- Keeps the ball of an M12 rod end at a set distance from a flat aluminium plate. Two sit on a rover's suspension linkage and two at the feet of its mast stays.
- From the plate's face (datum) to the ball's flat face: 8.5 mm.
- The ball's flat face is 15.4 mm across. The rod end's housing is 32 mm across, and its near side lies 2 mm beyond the ball's face.
- An M12 screw runs through plate, spacer and ball, and clamps them.
- In the linkage the rod pulls or pushes square to the screw with up to 6 kN, at the ball's centre, 16.5 mm from the plate.
- Outdoors, with sand and rain.
- Three rovers a year, so 12 pieces.

The side load wants to tip the spacer on the plate: 6 kN × 16.5 mm = 99 N m. A wide foot resists that. At 20 mm across, with the screw pulled up to 15 kN, it tips only at 15 kN × 9.5 mm = 143 N m, counted to the inside of its 0.5 mm chamfer.

At the other end it should bear on the ball and stay off the housing, so the last 3 mm taper from 20 to 16 mm. The bore is 12.5 mm.

That narrow end is the weak spot. The ball's face covers 63 mm² of it, and 15 kN of clamp alone press on that with about 240 MPa, above the yield of 304, so it may bed in. The screw mustn't be pulled up harder, and the joint needs a proof load at 6 kN.

Stainless stands the weather without a coating that the clamp would crush. It is turned from bar and parted off.

CAD program (build123d, mm):

```python
"""Rod spacer."""

from functools import cache
from math import acos, sin, tan
from build123d import *

LEAD_IN = 0.5
SPACER_L = 8.5


def outline(points, bevel=False):
    """A face through corners (x, y); a third number rounds that corner, or chamfers it if bevel is set."""
    edges, ends = [], []
    for before, here, after in zip([points[-1], *points], points, [*points[1:], points[0]]):
        p, size = Vector(here[:2]), here[2] if len(here) > 2 else 0
        u, v = (Vector(before[:2]) - p).normalized(), (Vector(after[:2]) - p).normalized()
        half = acos(max(-1, min(1, u.dot(v)))) / 2
        back = size if bevel or not size else size / tan(half)
        a, b = p + u * back, p + v * back
        if size:
            edges.append(Edge.make_line(a, b) if bevel else Edge.make_three_point_arc(a, p + (u + v).normalized() * (size / sin(half) - size), b))
        ends.append((a, b))
    edges += [Edge.make_line(b, a) for (_, b), (a, _) in zip(ends, [*ends[1:], ends[0]]) if (a - b).length > 1e-6]
    face = Face(Wire.combine(edges)[0])
    return face if face.normal_at().Z > 0 else -face


def section(*points):
    """The half section of a round piece: corners (diameter, z) or (diameter, z, chamfer)."""
    return Plane.XZ * outline([(d / 2, *rest) for d, *rest in points], bevel=True)


@cache
def make_rod_spacer():
    with BuildPart() as p:
        revolve(section((12.5, 0), (20, 0, LEAD_IN), (20, SPACER_L - 3), (16, SPACER_L), (12.5, SPACER_L)), Axis.Z)
    return p.part


result = make_rod_spacer()
```
